Inside a control box, computers and terminals are screwed to an aluminium plate, which together weigh 8.4 kg. Two uprights on the box's back wall carry that plate. Design the upright; both are alike.

Heights are from the box's floor:
- The back wall is flat mild steel, 3 mm thick, and may be welded to.
- The plate is 6 mm thick, has 6 mm corners and runs from 12 to 322 mm. Its M6 screws are at 28 and 306 mm, on a line 14 mm in from its side edge.
- Screws are M6 × 12, driven from the front.
- At least 5 mm must stay free behind the plate for screw ends.
- Nothing should show past the plate's edges.

The truck shakes on floor joints. 200 a year.

The upright must stand the plate off the wall and give its screws a thread. A flat bar does both: S235, 24 mm wide, 10 thick and 310 long, welded to the back wall.

Its 10 mm thickness is the gap behind the plate, twice what the screw ends need. An M6 × 12 screw passes through the 6 mm plate and takes 6 mm of thread, one diameter, without touching the wall. Each of the four screws carries only about 21 N of weight, so shaking is no concern.

The bar is as long as the plate. At 24 mm wide, centred on the screws, it ends 2 mm inside the plate's side edge and stays hidden. Its corners are rounded to 6 mm, like the plate's: 2 mm corners would show there by 0.5 mm.

It is laser-cut to length, with those 6 mm corners. The two threads are made after welding, in a jig, so that the four holes fit the plate.

The part in CadQuery (millimetres):

```python
"""Rack rail. z is the height above the ground, where the box's floor lies at 1744; x is 0 on the face that takes the plate, and 10 on the back wall."""

import cadquery as cq

RACK_SCREWS = [(0, 1772), (0, 2050)]

rail = (
    cq.Workplane("YZ")
    .center(0, (1756 + 2066) / 2)
    .rect(24, 2066 - 1756)
    .extrude(10)
    .edges("|X")
    .fillet(6)  # its corners stay behind the plate's
)
rail = rail.cut(cq.Workplane("YZ").pushPoints(RACK_SCREWS).circle(6 / 2).extrude(10))

result = rail
```
